This piece is the left wall of a pallet truck's lifting tower. It joins the cap, which the ram pushes up, to the left fork.

Measure from the tower's front face, the top of the forks and the truck's centreline. The fork's outer edge is 275 mm out, and the fork ends 100 mm behind the face; it is 46 mm deep. A 3 mm front plate closes the tower. The cap lies between 311 and 343 mm up, with flanks at 45°, 40.7 mm out at the top. A spreader tube crosses the tower 120 mm up. A rocker shaft's boss, with a 30 mm spigot, sits 40 mm behind the face and 54 mm up.

The ram lifts with up to 24 kN, 208 mm behind the face, and this wall takes half. The boss adds 17 kN, backward and down. Nothing may stand outside the fork's edge. Quantity: 1,000 a year.

The wall must rise from the fork's outer edge and then lean in to the cap's 45° flank. One bend does that, so the piece is 8 mm S355 plate, laser cut, folded once and welded. The inside radius is 12 mm, 1.5 times the thickness. Drawn down from the cap, the slope meets the upright 120 mm up, where the spreader tube holds the two walls apart.

The upper part is 97 mm deep from front to back. Half the ram's force, 12 kN, acts 156 mm behind its middle: 1.9 kN·m, or about 170 MPa at the boss's hole if the front plate gave no help. S355 carries that.

Lower down the shaft's load joins in, so a gusset widens the foot to 157 mm behind the face. The foot also drops behind the fork's end, so the weld runs upright there as well as along the top. The hole is 30.2 mm, which locates the boss for welding.

CAD program (OpenSCAD, mm):

```openscad
// Left side.

$fn = 96;

fork_depth = 46;
overall_w = 550;
front_t = 3;
side_t = 8;
side_r = 12;
tower_d = 100;
knee_z = 120;
tower_h = 343;
slope = 45;
heel_x = -157;
heel_z = 2;
gusset_z = 52;
top_y = overall_w / 2 - (tower_h - knee_z) * tan(slope);
shaft_x = -40;
shaft_z = 54;
boss_spigot = 30;

foot = [overall_w / 2, -fork_depth];
knee = [overall_w / 2, knee_z];
top = [top_y, tower_h];
inner_knee = [overall_w / 2 - side_t, knee_z - side_t * tan(slope / 2)];

function polar(r, angle, p = [0, 0]) = p + r * [cos(angle), sin(angle)];

// Points of the arc of radius r that rounds corner p on the way from a to b.
function fillet(a, p, b, r) =
    let (
        u = (a - p) / norm(a - p),
        v = (b - p) / norm(b - p),
        half = acos(u * v) / 2,
        centre = p + (u + v) / norm(u + v) * r / sin(half),
        from = p + u * r / tan(half) - centre,
        start = atan2(from[1], from[0]),
        sweep = (cross(u, v) < 0 ? 1 : -1) * (180 - 2 * half),
        steps = ceil($fn * abs(sweep) / 360)
    )
    [for (i = [0 : steps]) polar(r, start + sweep * i / steps, centre)];

// The side plate seen square, up to the height top, as a block across the full width.
module side_outline(top) {
    toe = [-tower_d, -fork_depth];
    heel_bottom = [heel_x, -fork_depth];
    heel_top = [heel_x, heel_z];
    gusset = [-tower_d, gusset_z];
    tower_top = [-tower_d, top];

    rotate([90, 0, 0])
        linear_extrude(height = 2 * overall_w, center = true)
            polygon(concat(
                [toe, [-tower_d, 0], [-front_t, 0], [-front_t, top], tower_top],
                fillet(tower_top, gusset, heel_top, 6),
                fillet(gusset, heel_top, heel_bottom, 6),
                fillet(heel_top, heel_bottom, toe, 4)
            ));
}

module plate() {
    inner_top = polar(side_t, 180 + slope, top);
    inner_foot = [foot[0] - side_t, foot[1]];

    translate([heel_x, 0, 0])
        rotate([90, 0, 90])
            linear_extrude(height = -heel_x)
                polygon(concat(
                    [foot],
                    fillet(foot, knee, top, side_r + side_t),
                    [top, inner_top],
                    fillet(inner_top, inner_knee, inner_foot, side_r),
                    [inner_foot]
                ));
}

module shaft_hole() {
    translate([shaft_x, 0, shaft_z])
        rotate([-90, 0, 0])
            cylinder(h = overall_w, d = boss_spigot + 0.2);
}

difference() {
    intersection() {
        plate();
        side_outline(tower_h + 1);
    }
    shaft_hole();
}
```
